At each corner of a driverless carrier, a bracket ties the outer panels to the frame and carries, above the frame wall's outer face, a lifting lug that may see 4.4 kN when the empty vehicle is hoisted. Taking the body's sharp corner and the floor as datum, the 6.35 mm frame wall crosses the corner at 45°, its outer face 152 mm in and its top edge 355 mm up, then runs on 54 mm inside the end face and about 64 mm inside the flank; the panels' backs lie 1.9 mm inside both faces. Both faces need an M6 thread 162 mm from the corner and 241 mm up, and an M5 at 170 mm and 337 mm up, while the flank also needs M6 at 162 and 197 mm, both 297 mm up; 240 pieces are needed a year for indoor use.

Four corners and two panel faces suggest one piece that is symmetrical about the corner's diagonal. Both tabs therefore get the same four threads, though the end face uses only two of them, and a single bracket serves left, right, front and rear.

It is laser-cut from 6.35 mm S235 and bent twice at 8 mm inside radius. The flat part lies on the wall's top edge and reaches 68 mm in from each face, far enough to cover the wall's outer edge where it runs on beside the panels. The lug stands over the wall's outer face, so a plumb pull passes almost straight into the wall and hardly bends the plate: 4.4 kN at 3.2 mm from the wall's middle is 14 Nm. Slings that lean in to a single hook do bend it. At 30° from the vertical, 4.4 kN pulls 2.2 kN across the lug's thin side, at the top of its eye, where the shackle bears, 55 mm above the plate. That is 121 Nm, or up to 257 MPa over the lug's 70 mm width, in a plate that yields at 235 MPa, so hoisting could bend it for good. The vehicle must therefore hang from a spreader frame, with a plumb sling at each lug.

The tabs hang 136 mm down, to 225 mm above the floor, which leaves 16 mm under the lowest screw. They are 62 mm wide, from 145 to 207 mm off the corner, and take in every screw. The threads are tapped after welding so that the panels line up.

The part in CadQuery (millimetres):

```python
"""Upper bracket."""

import cadquery as cq

T2 = 1.9
T6 = 6.35
BEND_R = 8  # inside radius
CORNER_NEAR, CORNER_FAR, CORNER_COVER = 162, 197, 170  # screws, measured from the sharp corner
BAND_SCREW_Z = 241
PAIR_SCREW_Z = 297
COVER_SCREW_Z = 337
FRAME_TOP = 355
TAB_FROM, TAB_TO, BRACKET_IN = 145, 207, 68  # corner brackets, from the sharp corner


def corner_bracket(z, tip, skin, screws):
    """A plate on the wall's edge with a tab behind each panel. The origin is the body's sharp corner; z is the plate's outer face."""
    root = skin + T6 + BEND_R
    bend_z = z - T6 - BEND_R
    half = [(TAB_FROM, root), (TAB_TO, root), (TAB_TO, BRACKET_IN), (TAB_FROM + 19, BRACKET_IN)]
    bracket = (
        cq.Workplane("XY", origin=(0, 0, z))
        .polyline(half + [(v, u) for u, v in half[::-1]])
        .close()
        .extrude(-T6)
    )
    sides = [("YZ", 1), ("XZ", -1)]  # plane, way along its normal into the work
    for plane, way in sides:
        tab = (
            cq.Workplane(plane)
            .workplane(offset=way * TAB_FROM)
            .moveTo(root + 1, z)
            .lineTo(root, z)
            .tangentArcPoint((skin, bend_z), relative=False)
            .lineTo(skin, tip)
            .lineTo(skin + T6, tip)
            .lineTo(skin + T6, bend_z)
            .tangentArcPoint((root, z - T6), relative=False)
            .lineTo(root + 1, z - T6)
            .close()
            .extrude(way * (TAB_TO - TAB_FROM))
        )
        bracket = bracket.union(tab)
    for plane, way in sides:
        for d, height, m in screws:
            bracket = bracket.cut(
                cq.Workplane(plane).center(d, height).circle(m / 2).extrude(way * (skin + T6))
            )
    return bracket


screws = [(CORNER_NEAR, BAND_SCREW_Z, 6), (CORNER_NEAR, PAIR_SCREW_Z, 6), (CORNER_FAR, PAIR_SCREW_Z, 6), (CORNER_COVER, COVER_SCREW_Z, 5)]

result = corner_bracket(FRAME_TOP + T6, BAND_SCREW_Z - 16, T2, screws)
```
